Two small servo motors in a robot's wrist each drive a 30-tooth pulley through a 9 mm wide HTD 5M belt, and this pulley on the motor shaft must give a reduction of 1.25. With the motor's flange as datum, the shaft is 14 mm across and 30 mm long with a 5 mm key, a mounting plate fills the first 5 mm, the belt runs from 18 to 27 mm, and a cover closes the space at about 32 mm. The driven pulley has a rim on its outer side only; peak torque is 1.8 Nm with frequent reversals, the belt must slip on from outside, and two per robot make 600 a year.

A reduction of 1.25 to 30 teeth sets 24 teeth. At their pitch radius of 19.1 mm, 1.8 Nm is only 94 N in the belt, so 6061 is strong enough, and it adds little inertia to a motor that reverses often.

The blank is turned, the belt grooves are milled and the keyway is broached. The toothed part is 12 mm wide for the 9 mm belt and leaves room for scatter in its position. One rim, 3 mm high, stands on the motor's side. With the driven pulley's outer rim it holds the belt both ways, and the belt still slips on from outside.

A 30 mm hub fills the space toward the mounting plate. Its M4 set screw presses on the key and keeps the pulley from creeping along the shaft.

The part in FreeCAD (millimetres):

```python
"""Motor pulley. Z runs outward along the shaft from the hub's inner end, which stands 6.5 mm from the motor's flange."""

import math
import FreeCAD as App
import Part
from FreeCAD import Vector

KEYS = {4: (1.5, 1.8), 5: (2, 2.3), 6: (2.5, 2.8), 8: (3, 3.3)}  # DIN 6885: key and hub keyway, above the shaft
MOTOR_SHAFT = 14
MOTOR_KEY = 5


def polar(radius, angle):
    return radius * math.cos(math.radians(angle)), radius * math.sin(math.radians(angle))


def turned(profile):
    """The solid of a profile (radius, height) about Z."""
    points = [Vector(r, 0, z) for r, z in profile]
    face = Part.Face(Part.makePolygon(points + points[:1]))
    return face.revolve(Vector(0, 0, 0), Vector(0, 0, -1), 360)


BELT_PITCH = 5
PULLEY_TEETH = (24, 30)


def eased(points, size):
    """A profile in which each corner marked with a third value is chamfered."""
    out = []
    for before, point, after in zip(points[-1:] + points, points, points[1:] + points[:1]):
        if len(point) > 2:
            here = Vector(point[0], point[1], 0)
            for p in (before, after):
                corner = here + (Vector(p[0], p[1], 0) - here).normalize() * size
                out.append((corner.x, corner.y))
        else:
            out.append(point)
    return out


EASE = "chamfer"


def keyway(bore, key, low, high):
    """The keyway of a hub, on X."""
    return Part.makeBox(bore / 2 + KEYS[key][1], key, high - low, Vector(0, -key / 2, low))


PITCH_LINE = 0.57
GROOVE_DEPTH, GROOVE_ROOT, GROOVE_FLANK, GROOVE_TIP = 2.2, 1.6, 6, 0.5  # HTD 5M, ISO 13050: radii at root and tip, and the flanks' angle
PULLEY_R = tuple(BELT_PITCH * teeth / (2 * math.pi) - PITCH_LINE for teeth in PULLEY_TEETH)
MOTOR_PULLEY_Z = (8.5, 10.5, 22.5)
MOTOR_PULLEY_HUB = 30
SET_SCREW, SET_SCREW_DEPTH, SET_SCREW_Z = 4, 7, 4.25


def groove_flank(radius):
    """One side of a 5M groove on X: the centre of the tip, and the ends of the root's arc, the flank and the tip's arc."""
    along, across = Vector(*polar(1, GROOVE_FLANK), 0), Vector(*polar(1, 90 + GROOVE_FLANK), 0)
    root = Vector(radius - GROOVE_DEPTH + GROOVE_ROOT, 0, 0)
    beside = root + across * (GROOVE_ROOT + GROOVE_TIP)
    flank = math.sqrt((radius - GROOVE_TIP) ** 2 - beside.dot(across) ** 2) - beside.dot(along)
    tip, start = beside + along * flank, root + across * GROOVE_ROOT
    return tip, start, start + along * flank, tip * (radius / tip.Length)


def belt_grooves(teeth, radius, low, high):
    """The grooves of a 5M pulley: round at the root, with flared flanks and rounded tips."""
    tip, start, end, rim = groove_flank(radius)
    middle = tip + (end + rim - tip * 2).normalize() * GROOVE_TIP
    outer = rim * 1.05

    def opposite(p):
        return Vector(p.x, -p.y, p.z)

    edges = [
        Part.Arc(start, Vector(radius - GROOVE_DEPTH, 0, 0), opposite(start)),
        Part.LineSegment(opposite(start), opposite(end)),
        Part.Arc(opposite(end), opposite(middle), opposite(rim)),
        Part.LineSegment(opposite(rim), opposite(outer)),
        Part.LineSegment(opposite(outer), outer),
        Part.LineSegment(outer, rim),
        Part.Arc(rim, middle, end),
        Part.LineSegment(end, start),
    ]
    face = Part.Face(Part.Wire([edge.toShape() for edge in edges]))
    groove = face.extrude(Vector(0, 0, high - low))
    groove.translate(Vector(0, 0, low))
    return [groove.rotated(Vector(0, 0, 0), Vector(0, 0, 1), 360 * k / teeth) for k in range(teeth)]


def motor_pulley_profile():
    bore, r, (hub, flange, end) = MOTOR_SHAFT / 2, PULLEY_R[0], MOTOR_PULLEY_Z
    return eased([(bore, 0, EASE), (MOTOR_PULLEY_HUB / 2, 0, EASE), (MOTOR_PULLEY_HUB / 2, hub), (r + 3, hub, EASE), (r + 3, flange, EASE), (r, flange), (r, end, EASE), (bore, end, EASE)], 0.4)


pulley = turned(motor_pulley_profile())
pulley = pulley.cut(belt_grooves(PULLEY_TEETH[0], PULLEY_R[0], *MOTOR_PULLEY_Z[1:]))
pulley = pulley.cut(keyway(MOTOR_SHAFT, MOTOR_KEY, 0, MOTOR_PULLEY_Z[2]))

# set screw, from the hub's outside into the keyway
set_screw_hole = Part.makeCylinder(SET_SCREW / 2, SET_SCREW_DEPTH + 2, Vector(MOTOR_PULLEY_HUB / 2 + 1, 0, SET_SCREW_Z), Vector(-1, 0, 0))
pulley = pulley.cut(set_screw_hole)

result = pulley.removeSplitter()
Part.show(result)
```
